- Covers the joint between a robot's wrist housing and its forearm, keeps splash off it, and slides 25 mm along the forearm by hand for service.
- Datum: the housing's end face, z = 0; the housing is 80 mm across.
- Under the cover, from z = 0: a neck 70 mm across and 1.5 mm wide, then a cylinder of 72 mm that runs on as the forearm. A seam lies at z = 5.
- Eight flush M3 screws with heads 6.7 mm across sit round the cylinder at z = 10.5 and must be hidden.
- It should hold itself in place, without tools or glue.
- It meets hands, coolant mist and room light, and must be white like the arm.
- Quantity: 1,500 a year.

Something that holds itself, seals and still slides by hand has to stretch. I choose white EPDM, which stands light and ageing well, pressed in a closed mould and stripped off its core. It swells in mineral oil, so it must be tested with the coolant in use.

The screw heads end at z = 10.5 + 3.35, or about 14 mm, so the band is 16 mm long. Its bore is 2% smaller than its seat: 70.6 mm for the 72 mm cylinder. At the housing end a bead 1.5 mm wide, moulded to 68.6 mm, drops into the neck and keeps the band from creeping. To service the joint, the bead is lifted out and the band pushed back.

Outside, the band is moulded to 78.7 mm at the housing, stays nearly straight for 4 mm, and then tapers to 73.6 mm. On the arm the bead opens from 68.6 to 70 mm, its 5.05 mm wall thins by only 0.05 mm, and the outside grows to 80 mm, flush with the housing, so that nothing catches on its edge. Moulded to the housing's own 80 mm, it would grow to 81.3 mm, a step of 0.65 mm above the housing. The wall is closed all round: even a 2.5 mm hole would let coolant through the cover, and 2.2 mm from an end it would leave only 0.95 mm of rubber, which can tear when the band is stretched.

CAD program (CadQuery, mm):

```python
"""Sleeve band. White rubber, stretched over the tube's end. It seals the seam and the radial screws, and slides back to free them."""

import cadquery as cq

STRETCHED = 0.98  # the bore of a rubber collar or band, to its seat
HOUSING_R = 40  # of the wrist housing
FORE_D = 72
BAND_H, BAND_RIM, BAND_SEAT, BEAD = 16, 4, 70, 1.5  # collars and band hook in with a bead

bead, bore, tube = STRETCHED * BAND_SEAT / 2, STRETCHED * FORE_D / 2, FORE_D / 2
rim = HOUSING_R - 0.65  # as moulded; stretched over its seat, it grows flush with the housing
band = (
    cq.Workplane("XZ")
    .polyline([(bead, 0), (rim, 0), (rim - 0.1, BAND_RIM), (tube + 0.8, BAND_H), (bore, BAND_H), (bore, BEAD), (bead, BEAD)])
    .close()
    .revolve(360, (0, 0), (0, 1))
)

result = band
```
